Four of these hold the two hot zones of a split furnace, one inside the front wall and one inside the rear wall of both base and lid. One design must fit all four places. Datum is the middle of the wall's inner face, level with the plane where base and lid meet. Depths run away from that plane, in mm.

- Each hot zone sits in a tray with three tabs a side, 16 wide, at the middle and 101.5 to each side. A tab's underside is 5.5 deep, and its M4 screw is 31 from the wall. In the lid the tray hangs from these screws.
- The tray's wall is 44 from the cabinet wall. Cooling air rises between them.
- A hot zone weighs about 2.5 kg by estimate.
- At the rear, M4 hinge screws come through the wall 94 and 118 to each side, 16 deep. The base's two hinges together pull with up to 900 N.
- At the front, two M3 latch screws come through 10 apart, 16 deep, with 3 of adjustment in depth.
- Wall ribs begin 135 to each side.
- 1,200 a year.

Carrying a tray and backing up the hinges are two jobs for one folded strip. Its upright part, 260 mm long, is welded to the wall and doubles it to 3 mm where the hinge screws pull. It ends 12 mm past the outermost screw and 5 mm short of the ribs.

The tray rests on three fingers, since a continuous shelf 38 mm deep would shut most of the 44 mm air gap. Each finger is 16 mm wide, like the tab on it, and stops 6 mm short of the tray.

The load on them is small. With 25 N shared by six fingers, each carries about 4 N at 29.5 mm from its root. A section of 16 × 1.5 mm then sees 123 / 6 = 20.5 MPa.

Every piece has the holes for hinge nuts and the slots for latch screws, although each place uses only one set. Extra laser holes cost little, and the fitters can't mix up the pieces. DC01 welds to the cabinet and is coated with it.

The model, in CadQuery:

```python
"""Ledge, drawn at the rear wall.

The origin is the middle of the cabinet, level with the plane where base and lid meet.
The wall's inner face lies at y = 141, and depths run towards -z.
"""

import cadquery as cq

SIDES = (-1, 1)
CLEAR = {3: 3.4, 4: 4.5, 5: 5.5}
CLINCH = {4: (5.4, 7.9), 5: (6.4, 8.7)}  # shank, body
DEPTH = 285
SHEET, THIN = 1.5, 1
INSIDE_D = DEPTH - 2 * SHEET
HINGE_X = 106
HINGE_PITCH = 24
SCREW_LINE = 16  # screws of hinges, latch and keeper, from the parting
LATCH_PITCH = 10
KEEPER_SET = 3  # slots in which the latch's pull is set
STRIP_Y = 110
STRIP_Z = 3.5
STRIP_SCREW_X = (-101.5, 0, 101.5)
LEDGE_L, LEDGE_H, LEDGE_Z, FINGER_W, FINGER_END = 260, 25, STRIP_Z + 2 * THIN, 16, 103
HINGE_HOLES = [(s * HINGE_X + t * HINGE_PITCH / 2, -SCREW_LINE) for s in SIDES for t in SIDES]
LATCH_HOLES = [(s * LATCH_PITCH / 2, -SCREW_LINE) for s in SIDES]
STRIP_HOLES = [(x, STRIP_Y) for x in STRIP_SCREW_X]


def finger(x):
    """A finger folded from the sheet, with its part of the wall."""
    top, bottom = -LEDGE_Z, -LEDGE_Z - LEDGE_H
    bend = 2 * SHEET
    return (
        cq.Workplane("YZ", origin=(x, 0, 0))
        .moveTo(wall, bottom)
        .lineTo(wall, top - bend)
        .tangentArcPoint((wall - bend, top), relative=False)
        .lineTo(FINGER_END, top)
        .lineTo(FINGER_END, top - SHEET)
        .lineTo(wall - bend, top - SHEET)
        .tangentArcPoint((wall - SHEET, top - bend), relative=False)
        .lineTo(wall - SHEET, bottom)
        .close()
        .extrude(FINGER_W / 2, both=True)
    )


wall = INSIDE_D / 2
part = cq.Workplane("XY", origin=(0, wall - SHEET, -LEDGE_Z - LEDGE_H)).box(
    LEDGE_L, SHEET, LEDGE_H - 3 * SHEET, centered=(True, False, False)
)
for x in STRIP_SCREW_X:
    part = part.union(finger(x))

strip_holes = (
    cq.Workplane("XY", origin=(0, 0, -LEDGE_Z))
    .pushPoints(STRIP_HOLES)
    .circle(CLINCH[4][0] / 2)
    .extrude(2 * SHEET, both=True)
)
hinge_holes = (
    cq.Workplane("XZ", origin=(0, wall, 0))
    .pushPoints(HINGE_HOLES)
    .circle(CLINCH[4][0] / 2)
    .extrude(2 * SHEET, both=True)
)
keeper_slots = (
    cq.Workplane("XZ", origin=(0, wall, 0))
    .pushPoints(LATCH_HOLES)
    .slot2D(KEEPER_SET + CLEAR[3], CLEAR[3], 90)
    .extrude(2 * SHEET, both=True)
)

result = part.cut(strip_holes).cut(hinge_holes).cut(keeper_slots)
```
